Three cells on a circuit board keep a robot's joint positions while it is unplugged, and a fitter must be able to change them from outside. The board is 104 × 58 mm, with four M3 holes at ±47.5 and ±24.5 mm from its middle, and has to sit 6 mm behind the outer face of the base's rear panel. That panel has a hatch of 106 × 60 mm, and M3 nuts at ±59 mm along it and ±22 mm across. Connectors and screw heads leave 34 mm to each side of the hatch's middle, and the panel's edges at least 74 mm above and below. Two hundred are needed a year; cells, holders and board weigh well under 200 g.

The hatch needs a closure and the board needs a carrier, and one plate can be both: undo four screws and the cells come out with it.

It is laser cut from 2 mm DC01 and zinc plated, which keeps it conductive against the panel. Steel also gives pressed-in standoffs a firm grip; they go into four 4.2 mm holes on the board's own pattern. Standoffs 8 mm long, flush with the lid's outer face, put the board 6 mm behind the panel's face.

The plate is 64 × 128 mm with R4 corners. It laps the hatch by 2 mm at the sides, where room is short, and by 11 mm at the ends, where the 3.4 mm screw holes lie.

CAD program (FreeCAD, mm):

```python
"""Battery lid. Carries the battery board, so that the cells are changed from outside with the base shut."""

import FreeCAD as App
import Part
from FreeCAD import Vector

CLEAR = {3: 3.4, 4: 4.5, 5: 5.5, 6: 6.6}
COVER_T = 2
BATTERY_LID_W = 64
BATTERY_LID_H = 128
BATTERY_LID_SCREWS = [(y, z) for y in (-22, 22) for z in (-59, 59)]  # from the board's middle
BOARD_HOLES = [(x, y) for x in (-47.5, 47.5) for y in (-24.5, 24.5)]
STANDOFF_D = 4.2
STANDOFFS = [(y, x) for x, y in BOARD_HOLES]

lid = Part.makeBox(BATTERY_LID_W, BATTERY_LID_H, COVER_T, Vector(-BATTERY_LID_W / 2, -BATTERY_LID_H / 2, 0))
corners = [
    e for e in lid.Edges
    if e.BoundBox.ZLength > COVER_T / 2
]
lid = lid.makeFillet(4, corners)

holes = [Part.makeCylinder(CLEAR[3] / 2, COVER_T + 2, Vector(x, y, -1)) for x, y in BATTERY_LID_SCREWS]
holes += [Part.makeCylinder(STANDOFF_D / 2, COVER_T + 2, Vector(x, y, -1)) for x, y in STANDOFFS]
lid = lid.cut(holes)

result = lid
Part.show(result)
```
